- The front cover of a spring-return air cylinder. It holds the rod's guide bush, seats the return spring and takes the blow at the end of the stroke.
- Datum: front end face of the barrel, z = 0, forward positive.
- Barrel: 23 mm outside; counterbore 21.2 mm for 2.5 mm, then M21x0.5 to 6.2 mm deep.
- Bush: 12.04 mm outside, 7 mm long, front end at z = 11.5, a press fit.
- Spring: 15.5 mm outside, 12.9 mm inside, front end at z = 6.
- Rod: 7.93 mm, passing through. The washer on its end comes back to z = 14.
- Piston: 20 mm bore, front face reaching z = -8.5; the air ahead of it must escape at 300 mm/s.
- Loads through the bush: 173 N forward at the stop, 10 N sideways, 59 N mm of twist.
- Dry, indoor air; removable with a spanner; 5,000 a year.

The bush must line up with the barrel, because the rod has only hundredths of play. So the threaded spigot with its pilot and the 12 mm bush seat are turned in one chucking, from 6061-T6 bar.

The seat is 5.5 mm long and ends on a 1.5 mm shoulder round an 8.5 mm hole. The stop force goes straight into that shoulder, not into the press fit: 173 / (π × 12 × 1.5) = 3 MPa in shear.

An 18 mm room clears the spring, and its floor at z = 6 is the spring's seat. A 1.2 mm breather comes through that floor 8.3 mm off the axis, at the spring's outer edge. At full speed its air moves at about 70 m/s. It is open, which suits dry air only.

The front face stands at z = 13, clear of the washer by 1 mm. Two flats, 21 mm apart and 3 mm long, take the spanner. The piece is anodised with the bush seat plugged, so that the seat keeps its size for the press fit.

The model, in CadQuery:

```python
"""Nose."""

import cadquery as cq

BODY_D = 23
BODY_FLATS = 21  # 21 mm spanner
EDGE = 0.3  # lead-ins and broken edges
FINE_EDGE = 0.15  # on thin rims
PILOT_BORE = 21.2
PILOT_D = PILOT_BORE - 0.08
PILOT_L = 1
GLAND_D = 19.6  # thread relief
GLAND_W = 1.5
COVER_THREAD = 21
COVER_THREAD_AT = PILOT_L + GLAND_W
THREAD_LEAD = 0.5
SPIGOT_L = 6
NOSE_L = 13
NOSE_FLATS_L = 3
NOSE_CHAMFER = 0.5
NOSE_ROOM_D = 18
NOSE_ROOM_Z = 6  # its floor is the spring's seat
BUSH_FLOOR = 11.5
NOSE_HOLE = 8.5
BREATHER_D = 1.2
BREATHER_OFFSET = 8.3
BUSH_SEAT = 12


def disc(d, z, length):
    """A cylinder about the axis, from z along it."""
    return cq.Workplane("XY", origin=(0, 0, z)).circle(d / 2).extrude(length)


def rims(body, *places):
    """The round edges about the axis at the places (diameter, z)."""
    return body.edges("%CIRCLE").filter(
        lambda edge: any(
            abs(edge.radius() - d / 2) < 1e-4 and (edge.Center() - cq.Vector(0, 0, z)).Length < 1e-4
            for d, z in places
        )
    )


def spigot():
    """Pilot, relief and thread by which a cover screws into the barrel."""
    pilot = disc(PILOT_D, 0, -PILOT_L).faces("<Z").edges().chamfer(FINE_EDGE)
    relief = disc(GLAND_D, 0, -COVER_THREAD_AT)
    thread = (
        disc(COVER_THREAD, -COVER_THREAD_AT, -(SPIGOT_L - COVER_THREAD_AT))
        .faces("<Z").edges().chamfer(THREAD_LEAD)
    )
    return pilot.union(relief).union(thread)


nose = (
    disc(BODY_D, 0, NOSE_L)
    .faces(">Z").edges().chamfer(NOSE_CHAMFER)
    .faces("<Z").edges().chamfer(FINE_EDGE)
)
beside_flats = (
    cq.Workplane("XY", origin=(0, 0, NOSE_L))
    .rect(2 * BODY_D, 2 * BODY_D)
    .rect(BODY_FLATS, 1.5 * BODY_D)
    .extrude(-NOSE_FLATS_L)
)
nose = nose.cut(beside_flats).union(spigot())

# Spring room, bush seat with its shoulder, and the rod's hole
for d, floor in ((NOSE_ROOM_D, NOSE_ROOM_Z), (BUSH_SEAT, BUSH_FLOOR), (NOSE_HOLE, NOSE_L)):
    nose = nose.cut(disc(d, -SPIGOT_L, SPIGOT_L + floor))
nose = rims(
    nose, (NOSE_ROOM_D, -SPIGOT_L), (BUSH_SEAT, NOSE_ROOM_Z), (NOSE_HOLE, NOSE_L)
).chamfer(EDGE)

breather = (
    cq.Workplane("XY", origin=(0, -BREATHER_OFFSET, NOSE_L))
    .circle(BREATHER_D / 2)
    .extrude(-(NOSE_L - NOSE_ROOM_Z))
)

result = nose.cut(breather)
```
